- Lies between a quadcopter's top plate and its flight pack, and sticks to the plate by its own adhesive. It keeps the pack from sliding under its straps and its soft cells off hard edges.
- Positions in mm from the craft's centre, x aft.
- Pack: 43 mm wide, from x = -52 to 83, 285 g, pressed down with up to 14 N.
- Plate: 35 mm wide, but 48 mm round the two screws at x = 26.5, with flush screw heads 6.8 mm across at (-34.5, ±12.5), (26.5, ±19) and (84.5, ±12.5). They must stay free for a key.
- A cable tie stands 1 mm proud of the plate at x = 68. It is 2.5 mm wide and 11.6 mm long across the craft.
- Propeller tips sweep up to 1 mm above the plate's upper face, 3 mm from the pack's side. The pack's underside should lie above them.
- 2,000 a year, at very low cost.

The pack has to lie more than 1 mm above the plate to clear the level of the blades, and the cable tie needs 1 mm as well. A 2 mm sheet gives both 1 mm to spare. Rubber grips the pack and spares its cells. A flat shape like this is die-cut, outline and windows in one stroke.

The pad runs from x = -30 to 80 and is 30 mm wide. That is as large as the screw heads allow: it stops about 1 mm short of those at the ends and 0.6 mm short of those at the sides.

Four windows of 18 x 14 mm, 26 mm apart, take out about 2 g. The last spans x = 55 to 73, so the tie lies inside it and the pack does not rest on it. Webs of 8 mm remain between the windows and along the sides. All corners have a 4 mm radius.

CAD program (build123d, mm):

```python
"""Battery pad. The origin is the middle of its underside, which lies at x = 25 on the craft."""

from build123d import *

PAD_X, PAD_WIDTH, PAD = (-30, 80), 30, 2  # lies between the screw heads and keeps the cells off them
PAD_HOLES, PAD_HOLE, PAD_PITCH, PAD_CORNER = 4, (18, 14), 26, 4

with BuildPart() as pad:
    with BuildSketch():
        RectangleRounded(PAD_X[1] - PAD_X[0], PAD_WIDTH, PAD_CORNER)
        with GridLocations(PAD_PITCH, 0, PAD_HOLES, 1):
            RectangleRounded(*PAD_HOLE, PAD_CORNER, mode=Mode.SUBTRACT)
    extrude(amount=PAD)

result = pad.part
```
